Low on each end of an AGV, the apron carries a bowed safety edge and lets a laser scanner look out over it. Take x from the vehicle's middle and heights from the floor: the edge's back follows a radius of 1,931 mm that reaches x = 1,065 on the centreline, with M5 screws 9 and 22° to each side at 79 mm high and a lead 7° off the centreline, and a frame plate lies just behind the bow from 50 to 56 mm; on both sides of the scanner a 2 mm ledge, its top 155 mm high, is welded to the apron's back and ends in a wall at x = 980 that is screwed to the frame; the scanner turns about x = 1,006 in a plane 170 mm high and needs at least 180° of view. The flanks are 1,700 mm apart outside, with M5 threads at x = 799, 122 and 216 mm high, next to side panels ending at x = 783, side edges reaching x = 840 and 100 mm high, and a hood starting at 245 mm; 160 a year must stand bumps and wet floors.

A bow this shallow needs no press tool: at 160 a year it is rolled from one laser-cut blank of 2 mm DC01. The same strip turns each corner at R40 and runs back along the flank, so two screwed or welded joints are saved where bumps are likeliest. Bare DC01 rusts on wet floors, so the apron is painted after bending and welding.

The scanner sets the cut-out. It is 1,120 mm wide and open at the top from 155 mm up, 15 mm below the scanning plane. Its ends lie at x = 980, behind the scanner's axis, so the view is about 185°.

Below the cut-out a band 105 mm high remains for the safety edge. Its foot stands just in front of the frame plate, which backs the sheet there when the edge is struck; the ledges hold the band's top.

Along the flanks the sheet stops at 102 mm, to clear the side edges. The flank's screw holes are 6.5 mm, for adjustment on the welded frame.

The model, in OpenSCAD:

```openscad
// Apron.

$fn = 96;

HALF_W = 850;  // half the body's width
BELT = 245;
SILL = 102;
NOSE = 1060;  // the flat front of the hood above
NOSE_HALF = 375;  // half the width of the hood's flat front
CORNER_X = 870;
CORNER_R = 40;
SKIN = 2;
FACET = atan2(NOSE - CORNER_X, HALF_W - NOSE_HALF);  // sweep of the hood's corner facets; the apron's corners start where the hood's do
CORNER_RUN = CORNER_R * tan((90 - FACET) / 2);  // from the sharp corner to the start of its radius
SIDE_END = CORNER_X - CORNER_RUN;
APRON_SEAM = 785;
APRON_SWEEP = 25;  // degrees of bow to each side
APRON_FLAT = 12;  // flat between the bow and the corner radius
APRON_TOP = BELT - 2;
APRON_R = (HALF_W - CORNER_R * (1 - sin(APRON_SWEEP)) - APRON_FLAT * cos(APRON_SWEEP)) / sin(APRON_SWEEP);
APRON_CENTRE = SIDE_END - (APRON_R - CORNER_R) * cos(APRON_SWEEP) + APRON_FLAT * sin(APRON_SWEEP);
RECESS_X = 980;
LEDGE_Z = 155;
APRON_SCREWS = [[799, 216], [799, 122]];
BUMPER_Z = 79;
END_BUMPER = [415, 840];
NOSE_BUMPER_SCREWS = [-22, -9, 9, 22];  // degrees along the bow
FLOOR_Z = 50;
CLEAR_5 = 5.5;  // clearance hole for M5
SKIN_HOLE = 6.5;  // under an M5 button head: the panels can be set on the welded frame

eps = 0.1;

function polar(r, angle) = r * [cos(angle), sin(angle)];

function arc(centre, r, start, end, steps) =
    [for (i = [0:steps]) centre + polar(r, start + (end - start) * i / steps)];

function reversed(points) = [for (i = [len(points) - 1:-1:0]) points[i]];

// The bent sheet's line in plan, at a depth below its outside.
function skin_line(depth) = concat(
    [[APRON_SEAM, -HALF_W + depth]],
    arc([SIDE_END, -HALF_W + CORNER_R], CORNER_R - depth, -90, -APRON_SWEEP, 26),
    arc([APRON_CENTRE, 0], APRON_R - depth, -APRON_SWEEP, APRON_SWEEP, 200),
    arc([SIDE_END, HALF_W - CORNER_R], CORNER_R - depth, APRON_SWEEP, 90, 26),
    [[APRON_SEAM, HALF_W - depth]]
);

// A place on the apron's outside; its z points outward.
module on_bow(angle, z) {
    translate([APRON_CENTRE, 0, z])
        rotate([0, 0, angle])
            translate([APRON_R, 0, 0])
                rotate([0, 90, 0])
                    children();
}

// The recess above the ledge, with radial ends.
module notch() {
    recess = acos((RECESS_X - APRON_CENTRE) / (APRON_R - SKIN));
    reach = (APRON_R + 5) / cos(recess);
    translate([APRON_CENTRE, 0, LEDGE_Z])
        linear_extrude(BELT - LEDGE_Z)
            polygon([[0, 0], polar(reach, -recess), polar(reach, recess)]);
}

module apron() {
    high = APRON_TOP - FLOOR_Z;
    difference() {
        translate([0, 0, FLOOR_Z])
            linear_extrude(high)
                polygon(concat(skin_line(0), reversed(skin_line(SKIN))));

        // the sides stop at the sill
        translate([APRON_SEAM - eps, -HALF_W - eps, FLOOR_Z - eps])
            cube([END_BUMPER[1] + 1 - APRON_SEAM + eps, 2 * (HALF_W + eps), SILL - FLOOR_Z + eps]);

        for (p = APRON_SCREWS)
            translate([p[0], 0, p[1]])
                rotate([90, 0, 0])
                    cylinder(d = SKIN_HOLE, h = 2 * (HALF_W + eps), center = true);

        notch();

        for (a = NOSE_BUMPER_SCREWS)
            on_bow(a, BUMPER_Z)
                cylinder(d = CLEAR_5, h = 10, center = true);

        on_bow(NOSE_BUMPER_SCREWS[1] + 2, BUMPER_Z)
            cylinder(r = 6, h = 10, center = true);  // the safety edge's lead
    }
}

apron();
```
